Inside a clear dome of 67 mm inner radius, this part holds a camera and tilts it by 45° up and down about the dome's centre, the datum here. The camera's 38.5 mm square board is fixed 28 mm ahead of it, on holes 34 x 34 mm, with a 17 mm lens barrel pointing forward. The yoke that carries the part has inner faces 27 mm to each side, and crossbars 18 mm deep that begin 44 mm above and below. One side turns in a ball bearing with a 5.2 mm inner ring and an M3 screw. On the other a servo's arm, 14 mm long and 5 mm wide, reaches in to 23 mm from the centre and gives up to 0.18 N m. Some heads carry a 46 mm ring of LEDs in front, on two screws 33 mm apart. It stays dry, and 80 are needed a year.

Pockets from several sides and only 80 pieces a year make this a job for printed PA12, which is also light enough for a small servo.

The body is an open-backed box, 52 x 48 mm, from 18 to 37 mm ahead of the axis. It leaves 1 mm to the yoke on each side. At 45° its front edge rises to (24 + 37) × 0.707 = 43.1 mm, just below the crossbars' level. Four corner posts carry the camera's board, and a 17.6 mm hole passes the lens.

Two cheeks 5 mm thick reach back to the tilt axis. One has a 5.2 mm boss that meets only the bearing's inner ring, and a pocket for a melted-in M3 insert. The other has a recess shaped like the servo's arm, so torque passes by form and not by a screw. It is 3.2 mm deep and leaves 1.8 mm of wall.

The front has pilots and a wire slot for the LED ring, so one cradle serves every head.

The model, in build123d:

```python
"""Camera cradle."""

from build123d import *

PILOT = {2.2: 1.7, 2.9: 2.3}  # for thread-forming screws in nylon
RING_BOARD_SCREW = 16.5
RING_WIRE_Y = -20
BOSS_D = 5.2
PIVOT_HOLE = 3.1
HEAT_SET_D, HEAT_SET_L = 4, 4  # M3 inserts for the pivot screws
CRADLE_W, CRADLE_H, CRADLE_FRONT, CRADLE_BACK, CRADLE_ROOM, CRADLE_WALL, CHEEK_R = 52, 48, -37, -18, 42, 5, 9
CAMERA_Y = -28
CAMERA_HOLES = 34
LENS_D = 17
YOKE_IN = 27
YOKE_ROOM = 44
YOKE_TOP = 48
GEAR_W = 5
GEAR_Z = YOKE_TOP + 0.5
BRIDGE_Z, FOOT_Z = GEAR_Z + GEAR_W + 1, -YOKE_TOP - 1
SERVO_UP = 6.8
HORN_L = 14
HORN_W = 5
HORN_TOP = SERVO_UP + 8.2
TILT_SERVO_X = -38
BASE = (Align.CENTER, Align.CENTER, Align.MIN)
HANG = (Align.CENTER, Align.CENTER, Align.MAX)
SIDES = (1, -1)


def facing(origin, z_dir, x_dir=None):
    return Location(Plane(origin, x_dir=x_dir, z_dir=z_dir))


FLIP = Rot(180, 0, 0)
TILT_SERVO = facing((TILT_SERVO_X, 0, 0), (1, 0, 0), (0, 0, 1))
PIVOTS = [Pos(0, 0, FOOT_Z) * FLIP, Pos(0, 0, BRIDGE_Z), facing((YOKE_IN, 0, 0), (1, 0, 0))]  # lower pan, upper pan and tilt bearing
PIVOT_INSERTS = [Pos(0, 0, -YOKE_ROOM), Pos(0, 0, GEAR_Z), facing((CRADLE_ROOM / 2, 0, 0), (-1, 0, 0))]
CAMERA_SCREWS = [(a * CAMERA_HOLES / 2, b * CAMERA_HOLES / 2) for a in SIDES for b in SIDES]


def sunk(d, depth):
    Cylinder(d / 2, depth, align=HANG, mode=Mode.SUBTRACT)


def horn_outline(play=0):
    with BuildSketch() as outline:
        Circle(3.6 + play)
        with Locations((HORN_W / 4 - HORN_L / 2, 0)):
            SlotOverall(HORN_L + HORN_W / 2 + 2 * play, HORN_W + 2 * play)
    return outline.sketch


front = facing((0, CRADLE_FRONT, 0), (0, -1, 0), (1, 0, 0))
with BuildPart() as cradle:
    with BuildSketch(Plane(front)) as box:
        Rectangle(CRADLE_W, CRADLE_H)
        chamfer(box.vertices(), 3)
    extrude(amount=CRADLE_FRONT - CRADLE_BACK)
    with BuildSketch(Plane.YZ):  # cheeks
        Circle(CHEEK_R)
        Polygon((0, CHEEK_R), (CRADLE_BACK, 16), (CRADLE_BACK, -HORN_L - 4), (CHEEK_R - 3, -HORN_L - 4), (CHEEK_R, 0), align=None)
    extrude(amount=CRADLE_W / 2, both=True)
    with Locations(front * Pos(0, 0, -CRADLE_WALL)):
        with Locations((0, 0, CRADLE_FRONT + CRADLE_WALL - CAMERA_Y)):
            Box(CRADLE_ROOM, CRADLE_ROOM, 50, align=HANG, mode=Mode.SUBTRACT)
        for size in ((CRADLE_ROOM, CAMERA_HOLES - 7), (CAMERA_HOLES - 7, CRADLE_ROOM)):  # leaves a post in each corner
            Box(*size, 10, align=HANG, mode=Mode.SUBTRACT)
    with Locations(front):
        sunk(LENS_D + 0.6, CRADLE_WALL)
        with GridLocations(2 * RING_BOARD_SCREW, 0, 2, 1):
            sunk(PILOT[2.2], CRADLE_WALL)
        with Locations((0, RING_WIRE_Y)):
            Box(6.4, 2, CRADLE_WALL, align=HANG, mode=Mode.SUBTRACT)  # the LED ring's wires
    with Locations(*[facing((x, CAMERA_Y, z), (0, 1, 0)) for x, z in CAMERA_SCREWS]):
        sunk(PILOT[2.2], 6.5)
    with Locations(PIVOTS[2]):
        Cylinder(BOSS_D / 2, YOKE_IN - CRADLE_W / 2, align=HANG)
        sunk(PIVOT_HOLE, YOKE_IN - CRADLE_ROOM / 2)
    with Locations(PIVOT_INSERTS[2]):
        sunk(HEAT_SET_D, HEAT_SET_L)
    extrude(Plane(TILT_SERVO * Pos(0, 0, HORN_TOP + 0.2)) * horn_outline(0.1), -5, mode=Mode.SUBTRACT)
    with Locations(TILT_SERVO * Pos(0, 0, HORN_TOP)):
        Cylinder(2.5, 5, align=BASE, mode=Mode.SUBTRACT)  # for the horn's screw

result = cradle.part
```
